- Brakes the lowest sliding section of a telescopic ladder as it sinks 266 mm; target 0.5 m/s or less.
- Sits at the lower end (datum) of a sliding tube, which runs inside a larger one. Both are rounded triangles, apex outward.
- Sliding tube, inside: 63 × 83.8 mm. Corners of 6.6 mm radius are centred 14.8 mm inward and 35.3 mm fore and aft of the axis; apex radius 17.5 mm. It has 6 mm holes in the apex and the middle of the inner side, 13 mm up. Wall 1.4 mm.
- Outer tube, inside: 67.2 × 89.2 mm, corners centred 16 and 38 mm out, apex radius 18.6 mm. Area 4,300 mm². Two 2.5 mm holes vent its foot.
- Parts of the next tube come down to 23 mm above the datum.
- Weight: about 100 N, shared by two tubes.
- It must not drag when the section is raised.
- 20,000 a year.

The outer tube is already a cylinder of air, so the damper can be a piston.

It is moulded in LDPE, soft enough for a thin lip. The skirt hangs 10 mm below the tube, 0.8 mm thick at its rim and 0.05 mm clear of the wall. Pressure from below spreads it to a seal; on the way up it gives, and lets air past.

A 2 mm bleed joins the two vents: 13 mm² in all. Half the weight on 4,300 mm² is about 12 kPa, which drives air at some 140 m/s. So 13 × 140 × 0.65 / 4,300 gives roughly 0.3 m/s, to be tried on first samples.

The upper body, 18 mm high with walls near 2 mm, plugs the sliding tube. Slits free two 10 mm tongues, whose barbs snap into the tube's holes. The tube's end rests on the shoulder above the skirt.

CAD program (OpenSCAD, mm):

```openscad
// Damper 3.

$fn = 96;

BASE = 2;
FRONT = -1;
REAR = 1;
DRAFT = 0.6;
PLAY = 0.25;
FIT = 0.05;
TUBE_W = 70;
STEP_W = 4.2;
APEX_R = 20;
STEP_R = 1.1;
APEX_ANGLE = 25;
TUBE_D = 92;
STEP_D = 5.4;
BULGE = 11;
STEP_BULGE = 0.9;
CORNER_R = 8;
WALL = 1.4;
BARB_HOLE = 6;
BARB = 0.7;
RIB = 2.5;
DAMPER_WALL = 2;
DAMPER_H = 18;
DAMPER_BARB_Z = 13;
TONGUE_W = 10;
BLEED = 2;
SKIRT_H = 10;
SKIRT_T = 0.8;
SKIRT_FLARE = 1.5;
STUB_D = 2;
STUB_Y = 6;
CORNER_STEP = [STEP_BULGE - STEP_W / 2, STEP_D / 2];

ARC_STEPS = 20;
eps = 0.01;

function steps(n) = max(n - BASE, 0);

function width(n) = TUBE_W - STEP_W * steps(n);

// Centre of a tube's rear or front corner.
function corner(n, end = REAR) = [
    BULGE + CORNER_R - TUBE_W / 2 - CORNER_STEP[0] * steps(n),
    end * (TUBE_D / 2 - CORNER_R - CORNER_STEP[1] * steps(n))
];

// An arc from a to b that leaves a at the angle turn to the chord,
// as pairs of a point and the angle of its outward normal, without the last.
function arc(a, b, turn, r) =
    let (d = b - a, start = atan2(d[1], d[0]) - turn)
    [for (i = [0:ARC_STEPS - 1])
        let (t = turn * i / ARC_STEPS, normal = start + 2 * t - 90)
        a + norm(d) * sin(t) / sin(turn) * [cos(start + t), sin(start + t)]
            + r * [cos(normal), sin(normal)]];

// A corner's rounding about p, without its last point.
function rounding(p, from, to, r) =
    [for (i = [0:ARC_STEPS - 1])
        let (angle = from + (to - from) * i / ARC_STEPS)
        p + r * [cos(angle), sin(angle)]];

// A tube's outline, at the distance r from the line of its corners' centres.
function outline(n, r) =
    let (
        apex_r = APEX_R - CORNER_R - STEP_R * steps(n),
        tip = width(n) / 2 - CORNER_R,
        x = tip - apex_r + apex_r * cos(APEX_ANGLE),
        y = apex_r * sin(APEX_ANGLE),
        rear = corner(n),
        front = corner(n, FRONT),
        // the side's arc leaves the apex arc tangentially
        side_turn = atan2(rear[1] - y, rear[0] - x) - (APEX_ANGLE + 90),
        side_end = APEX_ANGLE + 2 * side_turn,
        back_turn = 2 * atan((rear[0] + tip) / rear[1])
    )
    concat(
        arc([x, -y], [x, y], APEX_ANGLE, r),
        arc([x, y], rear, side_turn, r),
        rounding(rear, side_end, 180 - back_turn, r),
        arc(rear, front, back_turn, r),
        rounding(front, 180 + back_turn, 360 - side_end, r),
        arc(front, [x, -y], side_turn, r)
    );

// Fits a hole in a tube's wall: its face at x = 0, with a ramp on its lower half.
module barb() {
    r = BARB_HOLE / 2 - PLAY;
    intersection() {
        rotate([90, 0, 0])
            linear_extrude(2 * BARB_HOLE, center = true)
                polygon([
                    [-RIB, -BARB_HOLE],
                    [-RIB, BARB_HOLE],
                    [0, BARB_HOLE],
                    [0, 0],
                    [-2 * (BARB + 2 * PLAY), -2 * r]
                ]);
        rotate([0, 90, 0])
            cylinder(h = 2 * BARB_HOLE, r = r, center = true);
    }
}

// A tube's outline raised from height z, grown or shrunk all round; taper narrows it upwards.
module section(n, h, taper, grow = 0, z = 0) {
    r = CORNER_R + grow;
    bottom = outline(n, r);
    top = outline(n, r - h * tan(taper));
    count = len(bottom);
    polyhedron(
        points = concat(
            [for (p = bottom) [p[0], p[1], z]],
            [for (p = top) [p[0], p[1], z + h]]
        ),
        faces = concat(
            [[for (i = [0:count - 1]) i]],
            [[for (i = [0:count - 1]) 2 * count - 1 - i]],
            [for (i = [0:count - 1]) [i, i + count, (i + 1) % count + count]],
            [for (i = [0:count - 1]) [i, (i + 1) % count + count, (i + 1) % count]]
        )
    );
}

module skirt(n, h, taper, grow = 0) {
    section(n - 1, h, taper, grow - WALL - FIT, -SKIRT_H);
}

// A piston that shuts the lower end of tube n. Its thin skirt runs free in the next larger tube:
// the air under it spreads it to a seal, and passes it on the way up.
module damper(n) {
    slit_top = DAMPER_WALL / 2 + DAMPER_H * tan(DRAFT);

    difference() {
        union() {
            difference() {
                skirt(n, SKIRT_H, SKIRT_FLARE);
                translate([0, 0, -eps])
                    skirt(n, SKIRT_H - DAMPER_WALL + eps, 3 * SKIRT_FLARE, -SKIRT_T);
            }

            // the sprue's stub
            translate([0, STUB_Y, -SKIRT_H])
                cylinder(h = SKIRT_H, r1 = STUB_D / 2, r2 = STUB_D / 2 + PLAY);

            section(n, DAMPER_H, DRAFT, -WALL - FIT);
            for (angle = [0, 180])
                rotate([0, 0, angle])
                    translate([width(n) / 2 - WALL + BARB, 0, DAMPER_BARB_Z])
                        rotate([180, 0, 0])
                            barb();
        }

        // the bore, wider at its open top
        section(n, DAMPER_H + eps, -DRAFT, -WALL - DAMPER_WALL - DAMPER_H * tan(DRAFT));

        // slits that let the barbs spring
        for (side = [-1, 1])
            translate([0, side * (TONGUE_W + DAMPER_WALL) / 2, 1])
                rotate([90, 0, 90])
                    linear_extrude(TUBE_W, center = true)
                        polygon([
                            [-DAMPER_WALL / 2, 0],
                            [DAMPER_WALL / 2, 0],
                            [slit_top, DAMPER_H],
                            [-slit_top, DAMPER_H]
                        ]);

        // bleed
        translate([0, 0, -SKIRT_H])
            cylinder(h = SKIRT_H + DAMPER_H, d = BLEED);
    }
}

damper(3);
```
